A row of 34 electrical terminal blocks, each 5.2 mm wide, clips onto this rail in a dry control cabinet, and 300,000 rails are needed a year. The blocks' feet fit the IEC 60715 TH 35-7.5 profile: 35 mm over the lips, 27 mm over the trough, 7.5 mm high and 1 mm thick. The rail is 200 mm long and is held by M5 screws in a plate tapped every 25 mm along its middle; a hard push on one block can put 119 N down on the edge of a lip.

The standard settles the profile, which leaves the steel, the bends and the fixing slots. DC01 sheet of 1 mm folds easily to an inside radius of 0.8 mm. A die slots and folds each length, and zinc plating follows to protect the cut edges too.

Eight slots at 25 mm match the plate. They are 5.3 mm wide for M5 and 15 mm long, so the rail can shift about 5 mm either way, and 10 mm of steel remains between them.

The lip is the weak place. If 119 N at its edge, 4 mm from the trough wall, spreads from 5.2 to about 13 mm of length, the bending stress is 119 x 4 x 6 / 13.2 = 216 MPa. That is near the yield of DC01, so a trial push must show whether the lip keeps a set.

CAD program (build123d, mm):

```python
"""Rail."""

from build123d import *

RAIL_W, RAIL_TROUGH, RAIL_H, RAIL_T, RAIL_R = 35, 27, 7.5, 1, 0.8
RAIL_L = 200
RAIL_SLOT_L, RAIL_SLOT_W, RAIL_SLOT_PITCH, RAIL_SLOTS = 15, 5.3, 25, 8


def mirrored(corners):
    return [(-x, z, r) for x, z, r in reversed(corners)]


def outline(corners):
    """A face from corners (x, z, radius)."""
    with BuildSketch() as shape:
        Polygon(*[c[:2] for c in corners], align=None)
        for x, z, r in corners:
            if r:
                fillet(shape.vertices().sort_by_distance((x, z, 0))[0], r)
    return shape.sketch


lip, wall, outer = RAIL_W / 2, RAIL_TROUGH / 2, RAIL_R + RAIL_T
half = [(wall, 0, outer), (wall, RAIL_H - RAIL_T, RAIL_R), (lip, RAIL_H - RAIL_T, 0), (lip, RAIL_H, 0), (wall - RAIL_T, RAIL_H, outer), (wall - RAIL_T, RAIL_T, RAIL_R)]
with BuildPart() as rail:
    with BuildSketch(Plane.XZ):
        add(outline(half + mirrored(half)))
    extrude(amount=RAIL_L / 2, both=True)
    with BuildSketch(), GridLocations(0, RAIL_SLOT_PITCH, 1, RAIL_SLOTS):
        SlotOverall(RAIL_SLOT_L, RAIL_SLOT_W, rotation=90)
    extrude(amount=RAIL_T, mode=Mode.SUBTRACT)

result = rail.part
```
